- Left wall and most of the floor of a 121 kg battery cabinet on four castors.
- Datum: x and y from the middle of the plan (y to the rear), z from the ground. Outer faces at x -225 and z 75, with R25 between them.
- Front and top panel: inner faces at y -116 and z 893.5, inside radii 23.5 front and 8.5 rear. Its rear lip has its inner face at y 114.5 and starts at z 860.
- Right side: its foot ends at x 180 in the floor.
- Castors: centred at x ±167.5, y -85 and 83, each with four M6 screws at 50 x 35.
- Base channels: 2 mm steel, on the floor over each pair of castors, from x -202 to 202. They hold closed M6 nuts for the castor screws and are laser welded tight round each hole in the floor.
- Vent M40 at x 0, y 83.
- Control pocket behind the wall: inside 158 x 136, corners R17.5 above and R7 below, centred at y 0, z 791.
- Handle cup: inside 132 x 64, centred at z 667. An 8 mm bar in it has its underside at z 673.5.
- M6 crate thread at y -79.5, z 715.
- Hoisting puts 594 N on the handle. IP65. 10,000 a year.

A single rolled edge joins wall and floor, so the lower left edge has no seam to seal. The part is 1.5 mm DC01. Its outline and holes are simple, so a laser cuts them without a die.

The floor stops at x 180. That puts the seam between the right castors' two rows of screws, at x 142.5 and 192.5, and no hole lands on the weld. The castor holes are 8 mm for M6 screws, which leaves 1 mm all round for the errors of a welded cabinet. Water that gets into them stops at the channels' closed nuts and at the weld round each hole. The vent's hole is 40.3 mm.

The pocket's opening is 155 x 133 mm, 1.5 mm inside the pocket's walls, so the sheet covers their rim and leaves a seat for the weld. At the lower corners, R3 in the sheet against R7 in the pocket, 0.5 mm is left. The handle's opening is 130 x 38 mm. Its upper edge lies at z 674, 0.5 mm above the underside of the bar, so fingers or a hook bear on the bar and not on cut sheet. The upper corners are only R2, which keeps that edge straight over 126 mm.

CAD program (CadQuery, mm):

```python
"""Left side and floor."""

import cadquery as cq

SIDES = (-1, 1)
CLEAR = {3: 3.4, 4: 4.5, 5: 5.5, 6: 6.6, 8: 8.4}
GLAND_PLAY = 0.3  # round the vent's M40 thread, on the diameter
WIDTH, DEPTH, HEIGHT = 450, 235, 895
SHEET = 1.5
X_SIDE = WIDTH / 2
Y_FRONT = -DEPTH / 2
Y_BACK = DEPTH / 2 - SHEET
Y_INSIDE = Y_FRONT + SHEET
Z_FLOOR = 75
R_EDGE, R_REAR = 25, 10  # the welded corners are drawn square, without their ground beads
X_SEAM = 180  # the right side meets the floor here
Z_LIP = 860
HANDLE_W = 130
HANDLE_H = 38
HANDLE_R = 15
HANDLE_Z = 655
LIFT_Y, LIFT_Z = -79.5, (715, 215)  # blind M6 threads for flat brackets that steady it in its crate, of which this side has only the upper one; it is hoisted by the handles' grips
CASTOR_X, CASTOR_Y = 167.5, (-85, 83)
CASTOR_HOLES, FLOOR_HOLE = (50, 35), 8
RELIEF_D = 40
POCKET_W, POCKET_H, POCKET_R, POCKET_Z = 155, 133, 16, 791


def grid(across, along):
    return [(i * across / 2, j * along / 2) for i in SIDES for j in SIDES]


LEFT = cq.Plane(origin=(-X_SIDE, 0, 0), xDir=(0, -1, 0), normal=(-1, 0, 0))


def two_radii(width, height, upper, lower):
    """A rectangle whose upper and lower corners differ."""
    return (
        cq.Sketch()
        .rect(width, height)
        .vertices(">Y")
        .fillet(upper)
        .reset()
        .vertices("<Y")
        .fillet(lower)
        .reset()
    )


def side_view(inset, low):
    """The cabinet seen from the side, in y and z, set in from its skin, with the lip at the back."""
    front, back, top = Y_FRONT + inset, Y_BACK - inset, HEIGHT - inset
    r_front, r_rear = R_EDGE - inset, R_REAR - inset
    return (
        cq.Workplane("YZ")
        .moveTo(front, low)
        .lineTo(Y_BACK, low)
        .lineTo(Y_BACK, Z_LIP)
        .lineTo(back, Z_LIP)
        .lineTo(back, top - r_rear)
        .tangentArcPoint((-r_rear, r_rear))
        .lineTo(front + r_front, top)
        .tangentArcPoint((-r_front, -r_front))
        .close()
    )


def side_and_floor(top):
    """The section of the left side, round its lower edge to the seam in the floor."""
    r_inside = R_EDGE - SHEET
    return (
        cq.Workplane("XZ", origin=(0, Y_BACK, 0))
        .moveTo(-X_SIDE, top)
        .lineTo(-X_SIDE, Z_FLOOR + R_EDGE)
        .tangentArcPoint((R_EDGE, -R_EDGE))
        .lineTo(X_SEAM, Z_FLOOR)
        .lineTo(X_SEAM, Z_FLOOR + SHEET)
        .lineTo(-X_SIDE + R_EDGE, Z_FLOOR + SHEET)
        .tangentArcPoint((-r_inside, r_inside))
        .lineTo(-X_SIDE + SHEET, top)
        .close()
    )


wrap = side_and_floor(HEIGHT).extrude(Y_BACK - Y_INSIDE)
wrap = wrap.intersect(side_view(SHEET, 0).extrude(WIDTH, both=True))

openings = (
    cq.Workplane(LEFT)
    .placeSketch(
        two_radii(POCKET_W, POCKET_H, POCKET_R, 3).moved(cq.Location((0, POCKET_Z, 0))),
        two_radii(HANDLE_W, HANDLE_H, 2, HANDLE_R).moved(cq.Location((0, HANDLE_Z, 0))),
    )
    .extrude(-SHEET)
)
lift_hole = cq.Workplane(LEFT).moveTo(-LIFT_Y, LIFT_Z[0]).circle(CLEAR[6] / 2).extrude(-SHEET)
wrap = wrap.cut(openings).cut(lift_hole)

# castor screws and vent
floor = cq.Workplane("XY", origin=(0, 0, Z_FLOOR))
castor_screws = [
    (side * CASTOR_X + dx, y + dy)
    for side in SIDES
    for y in CASTOR_Y
    for dx, dy in grid(*CASTOR_HOLES)
]
wrap = wrap.cut(floor.pushPoints(castor_screws).circle(FLOOR_HOLE / 2).extrude(SHEET))
wrap = wrap.cut(floor.moveTo(0, CASTOR_Y[1]).circle((RELIEF_D + GLAND_PLAY) / 2).extrude(SHEET))

result = wrap
```
